We purge tool lines with nitrogen at 5.5 bar gauge, and the flow has to be held to about 30 standard L/min without anything to adjust. The part that does this sits between the nitrogen valve and a check valve, in line with both.

From the floor of the valve's socket, measured downstream: the socket is 6.4 mm in bore and 2 mm deep, and a 4.6 mm passage opens in its floor. The check valve's tube end, 6.35 mm outside with a 0.9 mm wall, starts at 10 mm. Downstream pressure is close to atmospheric while purging.

Only clean, dry nitrogen passes, but it goes on into high-purity lines, so the surfaces must be as clean as the rest. Each joint must leak less than 1 × 10⁻⁹ mbar·L/s of helium. Surroundings are 5 to 40 °C. Plan for 300 pieces a year.

A fixed orifice needs no setting and has no moving parts. At this pressure ratio nitrogen passes it at the speed of sound, so small changes downstream don't alter the flow. Sonic flow is about 11 standard L/min per mm² and bar absolute. With 0.85 for losses, a 0.8 mm hole gives 0.50 × 6.5 × 11 × 0.85 = 30 L/min. A 1 mm hole would pass about 48.

The part is a 6.35 mm cylinder, 10 mm long, turned from 316L bar and electropolished. It fills the space between the two valves, so no extra tube or fitting is needed.

Only the first 2 mm carry the small hole. That is 2.5 diameters of drilling; through the full length it would be 12.5, with a drill that easily wanders or breaks. The rest is bored to 4.6 mm, which leaves a wall of just under 0.9 mm to butt weld to the check valve's equal wall. The orifice end sits in the valve's socket, 8 mm from that weld.

The model, in OpenSCAD:

```openscad
// Restrictor.

$fn = 96;

feed_d = 6.35;
bore = 4.6;
restrictor_l = 10;
restrictor_bore = 0.8;  // 30 standard L/min of nitrogen at 5.5 bar
restrictor_land = 2;
eps = 0.01;

module restrictor() {
    difference() {
        cylinder(d = feed_d, h = restrictor_l);
        translate([0, 0, -eps])
            cylinder(d = restrictor_bore, h = restrictor_land + 2 * eps);
        translate([0, 0, restrictor_land])
            cylinder(d = bore, h = restrictor_l - restrictor_land + eps);
    }
}

restrictor();
```
